Please design the clip that holds a folded drone arm against the left body rail during transport. The arm is a 50 mm carbon tube. It snaps in sideways by hand and must not be scratched.

Take the datum on the rail's outer face, level with the tube's axis: x outward, y along the tube, z across it. The tube's axis lies at x = 54.9. The rail is 70 mm deep and runs at 19 degrees to the tube, closing on it toward +y. Four M4 threads in its face are centred at y = 23.5, z = 68.3, spaced 48 mm along the rail and 44 mm across it.

The clip carries two bought rubber bumpers, 10 mm across and 3 mm high, which keep the tube in. The arm weighs about 3.5 kg, centred 600 mm from its pivot; the clip stands 222 mm from the pivot. A 0.5 g sideways jolt therefore pulls with 46 N. It lives outdoors among farm chemicals. We need 2,000 a year.

The tube sits well to one side of the screws and at an angle to the rail, so the clip is a bracket as much as a spring. Glass-filled nylon, injection moulded, gives a stiff bracket and forms the skewed shape at no extra work.

The foot and body stand square to the rail, while the seat runs along the tube. The seat is 54.6 mm wide and opens outward. Its back meets the tube at x = 29.8. With the bumpers in place the mouth is 54.6 - 6 = 48.6 mm, so the 50 mm tube squeezes past 1.4 mm of rubber while the hard jaws stay about 2 mm clear on each side. Whether that holds 46 N is to be tested.

The body is 38 mm wide along the tube. Solid, it would sink and cool slowly, so pockets from both faces leave a web of about 2.5 mm and ribs that run from foot to jaw. The foot widens to 62 mm to take the four screws beside the body. Its long edges run along the tube, while the screws follow the rail. A straight foot, from z = 38.5 to 96.5, would fail two of them: the hole at z = 39.7 would break out through one edge, and the hole at z = 97.0 would have its centre beyond the other. So the foot is stepped: it sits 8 mm nearer the tube on the +y side of the body, from z = 30.5 to 88.5, and 8 mm farther from it on the other side, from z = 46.5 to 104.5. Every hole's centre lies about 7 mm or more inside the long edges, and the foot still draws along the tube.

The part in CadQuery (millimetres):

```python
"""Left clip."""

import math
import cadquery as cq

RAIL_SLOPE, TRUSS_PITCH = 12.5, 6.5
CLIP_FROM_PIVOT, CLIP_W, CLIP_SEAT = 222, 38, (57.1, 27.3)
CLIP_PROFILE = [(-2, -97), (3.4, -97), (4.2, -79, 8), (72.5, -34.6, 1.5), (72.5, -26), (71, 31, 1.5), (52, 32.3, 10), (18, 22, 10), (8, -30, 2), (-2, -37)]
CLIP_CELLS = [[(3.4, -76), (21, -64.5), (21, -52), (4, -52)], [(4, -49.6), (21, -49.6), (21, -32), (10.6, -32), (4, -38)], [(23.4, -63), (40, -52), (40, -32), (23.4, -32)],
              [(42.4, -50.4), (67, -34), (67, -30), (42.4, -30)], [(11.4, -29.6), (40, -29.6), (40, -25.5), (30, -15), (26.6, -4), (16.2, -4)], [(16.8, -1.6), (26.4, -1.6), (30, 15), (44.5, 27.6), (21.6, 20)]]
CLIP_SCREWS = (24, 22)
CLIP_FOOT = 3.1
DRAFT = 0.5


def outline(points):
    """A polygon; a third number rounds that corner."""
    corners = [p[:2] for p in points]
    sketch = cq.Sketch().polygon(corners + corners[:1])
    for x, y, r in (p for p in points if len(p) > 2):
        sketch = sketch.vertices(cq.selectors.NearestToPointSelector((x, y, 0))).fillet(r).reset()
    return sketch


def make_right_clip():
    """A ribbed jaw for the folded tube; it stands square to the rail, and its seat lies along the tube."""
    turn = math.radians(RAIL_SLOPE + TRUSS_PITCH)

    square = cq.Workplane("XZ").placeSketch(outline(CLIP_PROFILE)).extrude(CLIP_W / 2, both=True, taper=DRAFT)
    for side in (1, -1):
        # the foot is stepped, to follow the screws along the rail
        foot = cq.Workplane("XZ").center(0, -67.5 - 8 * side).rect(6.6, 58).extrude(side * 31, taper=DRAFT)
        square = square.union(foot)

    seat = (
        cq.Workplane("XZ")
        .center((CLIP_SEAT[0] + 100) / 2, 0)
        .slot2D(100 - CLIP_SEAT[0] + 2 * CLIP_SEAT[1], 2 * CLIP_SEAT[1])
        .extrude(CLIP_W, both=True, taper=-DRAFT)
    )
    square = square.cut(seat)

    for side in (1, -1):
        for cell in CLIP_CELLS:
            pocket = (
                cq.Workplane("XZ")
                .workplane(offset=side * CLIP_W / 2)
                .placeSketch(outline([(*p, 0.8) for p in cell]))
                .extrude(-side * (CLIP_W / 2 - 1.3), taper=DRAFT)
            )
            square = square.cut(pocket)

    behind = cq.Workplane("XY").box(20, 200, 400).translate((-10, 0, 0))
    square = square.cut(behind)

    shear = cq.Matrix([[1, 0, 0, 0], [0, 1, -math.tan(turn), 0], [0, 0, 1, 0], [0, 0, 0, 1]])
    clip = cq.Workplane(obj=square.solids().val().transformGeometry(shear))

    along = CLIP_FROM_PIVOT * math.cos(turn)
    rail = cq.Plane(origin=(0, CLIP_FROM_PIVOT, 0), xDir=(0, math.cos(turn), math.sin(turn)), normal=(1, 0, 0))
    screws = (
        cq.Workplane(rail)
        .workplane(offset=CLIP_FOOT - 4)
        .pushPoints([(-along + i * CLIP_SCREWS[0], j * CLIP_SCREWS[1]) for i in (1, -1) for j in (1, -1)])
        .circle(4.5 / 2)
        .extrude(4 + 0.5)
    )
    return clip.cut(screws)


result = make_right_clip().mirror("XY")
```
